On the hanging yoke of a taphole drill, a level shelf stands out 50.8 mm from an upright steel web, and needs a brace in the corner above it. Measured from that corner, the brace must stay within the shelf's 50.8 mm, because the drills slide past in front. Allow for the whole weight of the carried feeds, 4.6 kN, pressing down at the brace's outer edge. The drills shake the yoke hard while they work, and the air is hot and dusty. One goes into each machine, ten a year.

The brace stops the shelf from bending at its root, where shaking would tire the weld. A plain triangle of plate does this. I cut it by laser from 9.5 mm S355 and weld it along both legs.

It stands 46 mm out along the shelf, so its tip stays about 5 mm behind the shelf's edge and leaves room to end the weld. It runs 70 mm up the web. With 4.6 kN at 46 mm the moment is 212 Nm. The section at the web, 9.5 × 60 mm above the cut corner, bears that at 37 MPa, which is low enough for a shaken weld.

Both tips are cut blunt, 6 mm wide. A sharp point would burn away under the arc and leave a notch just where a crack would start.

The inner corner is cut off at 45°, 10 mm along each leg, which clears a 6 mm fillet. Left square, it would ride on the weld at the shelf's root and hold the brace off both plates. The cut takes 10 of the 70 mm on the web, and so raises the stress there from 27 to 37 MPa, which is still low.

CAD program (CadQuery, mm):

```python
"""Yoke gusset."""

import cadquery as cq

T10 = 9.53
RIB_DEEP = 46


def make_yoke_gusset():
    return (
        cq.Workplane("XY")
        .polyline([(10, 0), (RIB_DEEP, 0), (RIB_DEEP, 6), (6, 70), (0, 70), (0, 10)])  # the cut corner clears the weld at the shelf's root
        .close()
        .extrude(T10)
    )


result = make_yoke_gusset()
```
